- Levelling foot for a bench scale; four each, 8,000 a year.
- It holds the head of an M8 x 30 hexagon screw (13 mm across flats, 5.3 mm high), shank upwards, and must turn it.
- At the lowest setting the scale's underside is 23 mm above the bench, with a 4 mm lock nut directly below it.
- The shank runs in a nut whose top is 9 mm above that underside, and must still fill it after 10 mm of adjustment.
- Turned by hand or spanner.
- Load: up to 490 N on one foot.
- Stands on wet, greasy steel; must not slip or mark.

The thread fixes the screw's height. The nut's top is 32 mm above the bench, and with 10 mm of adjustment the tip must start at 42 mm, so the head's upper face lies at 12 mm. That leaves 3.7 mm of rubber between the head and the hollow in the sole.

I mould nitrile rubber round the head. It resists fat and grips a wet bench, and the hexagonal head keys it against turning. The outside is a hexagon too, 38 mm across flats, for fingers or a spanner.

A hollow 22 mm wide and 3 mm deep leaves an outer band of about 870 mm² to stand on: 490 N gives 0.56 MPa. The top slopes up to a 16 mm neck at 17 mm, 2 mm short of the lock nut, and sheds water. The mould parts at the edge where the flats end, 14 mm up.

The model, in CadQuery:

```python
"""Foot."""

import math

import cadquery as cq

AF = {4: 7, 6: 10, 8: 13, 12: 18}  # spanner sizes
FOOT_AF, FOOT_H, FOOT_CROWN, FOOT_NECK = 38, 14, 3, 16
FOOT_HOLLOW_D, FOOT_HOLLOW_H = 22, 3
STEM_Z, STEM_L, STEM_HEAD = 12, 30, 5.3


def hexagon(af, height, z=0):
    return (
        cq.Workplane("XY", origin=(0, 0, z))
        .polygon(6, af / math.cos(math.radians(30)))
        .extrude(height)
    )


def foot_form():
    profile = (
        cq.Workplane("XZ")
        .polyline([
            (0, FOOT_HOLLOW_H),
            (FOOT_HOLLOW_D / 2 - 1, FOOT_HOLLOW_H),
            (FOOT_HOLLOW_D / 2, 0),
            (FOOT_AF, 0),
            (FOOT_AF, FOOT_H),
            (FOOT_AF / 2 - 2, FOOT_H),
            (FOOT_NECK / 2, FOOT_H + FOOT_CROWN),
            (0, FOOT_H + FOOT_CROWN),
        ])
        .close()
        .revolve(360, (0, 0, 0), (0, 1, 0))
    )
    return hexagon(FOOT_AF, FOOT_H + FOOT_CROWN).edges("|Z").fillet(1.5).intersect(profile)


def hex_bolt(d, length, head):
    """Bolt pointing up, with the underside of its head at STEM_Z."""
    shank = cq.Workplane("XY", origin=(0, 0, STEM_Z)).circle(d / 2).extrude(length)
    return hexagon(AF[d], head, STEM_Z - head).union(shank)


result = foot_form().cut(hex_bolt(8, STEM_L, STEM_HEAD))
```
